This piston drives a pneumatic gripper in a 40 mm hard-anodised bore, at 4 to 8 bar and up to three cycles a second. Heights are from the bore's floor, with the piston resting on it.
- Upper stop: a plastic flange, 20 mm across, at 28.0. The travel is 7.54 mm.
- Lifting air: from a 7 mm hole in the floor, 15.6 mm off the axis.
- Rod: 12 mm, with an M8 stud 14 mm long, of which the 2 mm next to the shoulder are relieved and carry no thread. Its shoulder sits at 18.96, and it must stand square.
- Closing spring: 29 mm outside, 23.4 inside. It bears on the cover at 36.5 and needs 26.5 mm of length here.
- Bought rings to carry: lip seal 40 × 31 × 3.25, slit magnet ring 39.2 × 34 × 3.5, slit guide ring 40 × 37 × 3.
- The rod pulls with up to 1,540 N. No air may pass along its thread.
- 1,500 a year; no metal over 1% copper.

The stops settle the length: 28.0 less 7.54 leaves 20.46 mm. I turn it from 6061 bar, with the three grooves, pilot and thread in one chucking so that rod and rings share an axis. The body is 39.4 mm across, so only seal and guide ring touch the bore.

The spring needs its seat 10 mm up, inside a body 16 mm high. So a ring-shaped pocket is milled round a 19 mm boss, and 3.5 mm of wall stays behind the guide ring's groove. The boss carries the rod: a 12 mm pilot, 1.5 deep, squares it, and the M8 thread gets 12 mm of engagement, one and a half diameters in aluminium. The hole is blind, with 1.2 mm of metal under its flat floor, so the thread can't leak. An end mill must finish that floor: the point of a 140° drill is 1.24 mm long, and at full depth it would break through.

Two flats 17 mm apart hold the piston while the rod is tightened. Underneath, a pad 0.5 mm high keeps the rest of the face off the floor, so air gets under it at once.

The part in build123d (millimetres):

```python
"""Piston. Its z = 0 is the pad's face, which rests on the bore's floor.

FLOOR_Z, COVER_Z, SPIGOT_Z and PISTON_Z count from the gripper's base, 23 mm lower; PISTON_Z is with the jaws parallel.
"""

import math
from build123d import *

BREAK = 0.4  # broken edges
LEAD = 0.3  # lead-in of the pilot and the threaded hole
BORE, FLOOR_Z = 40, 23
COVER_Z = 59.5
PIVOT_X = 21
ROLLER_X, ROLLER_DROP = 5, 10.5  # from the middle, and under the pivots with the jaws parallel
BUSH_FLANGE_T = 1
OPEN_ANGLE, OVER_ANGLE = 20, 2  # each jaw opens so far, and closes a little past parallel
REACH = PIVOT_X - ROLLER_X
FORK_ANGLE = math.degrees(math.atan2(ROLLER_DROP, REACH))  # a roller runs in a slot in each jaw, and the slot points at the jaw's pivot
LIFT = ROLLER_DROP - REACH * math.tan(math.radians(FORK_ANGLE - OPEN_ANGLE))
SINK = REACH * math.tan(math.radians(FORK_ANGLE + OVER_ANGLE)) - ROLLER_DROP
ROD_D = 12
SPIGOT_H = 7.5
SPIGOT_Z = COVER_Z - SPIGOT_H
PISTON_D, PISTON_BODY_H, PAD_D, PAD_H = 39.4, 16, 16, 0.5
PISTON_BOSS_D, PISTON_FLATS, PISTON_FLATS_H = 19, 17, 4  # held by these flats while the rod is screwed in
SEAL_Z = 2
SEAL_GROOVE_D = 31
SEAL_GROOVE_W = 3.5
MAGNET_Z = 6.7
MAGNET_BORE = 34
MAGNET_GROOVE_W = 3.7
GUIDE_RING_Z = 11.6
GUIDE_RING_BORE = 37
GUIDE_GROOVE_W = 3.2
PISTON_GROOVES = [(GUIDE_RING_Z, GUIDE_RING_BORE, GUIDE_GROOVE_W), (MAGNET_Z, MAGNET_BORE, MAGNET_GROOVE_W), (SEAL_Z, SEAL_GROOVE_D, SEAL_GROOVE_W)]
POCKET_D, POCKET_Z = 30, 10
PILOT_DEEP, PISTON_TAPPED, PISTON_DRILLED = 1.5, 17.4, 19.3  # from the end of the boss; the hole is blind, so no air passes the thread
PISTON_Z = FLOOR_Z + SINK
PISTON_H = SPIGOT_Z - BUSH_FLANGE_T - PISTON_Z - LIFT  # its boss meets the flange of the rod's bush with the jaws open
STUD_D = 8
STUD_CORE = 6.8
DRILL_POINT = 140


def tan(angle):
    return math.tan(math.radians(angle))


def point_length(d):
    return d / 2 / tan(DRILL_POINT / 2)


def turned(*points):
    """Half the section of a round piece, from (radius, height) corners."""
    with BuildSketch(Plane.XZ) as half:
        Polygon(*points, align=None)
    return half.sketch


def drilling(*steps, lead=LEAD, point=False):
    """A hole from z = 0 down, in steps of (diameter, depth), with a lead-in at its mouth."""
    first, last = steps[0], steps[-1]
    corners = [(0, 0), (first[0] / 2 + lead, 0), (first[0] / 2, -lead)] if lead else [(0, 0), (first[0] / 2, 0)]
    for (d, depth), following in zip(steps, [*steps[1:], None]):
        corners += [(d / 2, -depth)] + ([(following[0] / 2, -depth)] if following else [])
    with BuildPart() as hole:
        revolve(turned(*corners, (0, -last[1] - point * point_length(last[0]))), Axis.Z)
    return hole.part


def flats(across, top, height):
    """What is taken off the front and the back of a round end, to leave two flats."""
    with BuildPart() as waste:
        with Locations((0, across / 2, top)):
            Box(2 * across, across, height, align=(Align.CENTER, Align.MIN, Align.MAX))
        mirror(about=Plane.XZ)
    return waste.part


r, boss = PISTON_D / 2, PISTON_BOSS_D / 2
with BuildPart() as piston:
    revolve(turned((0, 0), (PAD_D / 2, 0), (PAD_D / 2 + PAD_H, PAD_H), (r - BREAK, PAD_H), (r, PAD_H + BREAK),
                   (r, PISTON_BODY_H - BREAK), (r - BREAK, PISTON_BODY_H), (boss, PISTON_BODY_H),
                   (boss, PISTON_H - BREAK), (boss - BREAK, PISTON_H), (0, PISTON_H)), Axis.Z)
    for z, d, width in PISTON_GROOVES:
        revolve(turned((d / 2, z), (BORE, z), (BORE, z + width), (d / 2, z + width)), Axis.Z, mode=Mode.SUBTRACT)
    with BuildSketch(Plane.XY.offset(POCKET_Z)):  # the spring's pocket
        Circle(POCKET_D / 2)
        Circle(boss, mode=Mode.SUBTRACT)
    extrude(amount=PISTON_H, mode=Mode.SUBTRACT)
    add(flats(PISTON_FLATS, PISTON_H, PISTON_FLATS_H), mode=Mode.SUBTRACT)
    with Locations((0, 0, PISTON_H)):
        add(drilling((ROD_D, PILOT_DEEP)), mode=Mode.SUBTRACT)
    with Locations((0, 0, PISTON_H - PILOT_DEEP)):
        add(drilling((STUD_D, PISTON_TAPPED - PILOT_DEEP), (STUD_CORE, PISTON_DRILLED - PILOT_DEEP)), mode=Mode.SUBTRACT)

result = piston.part
```
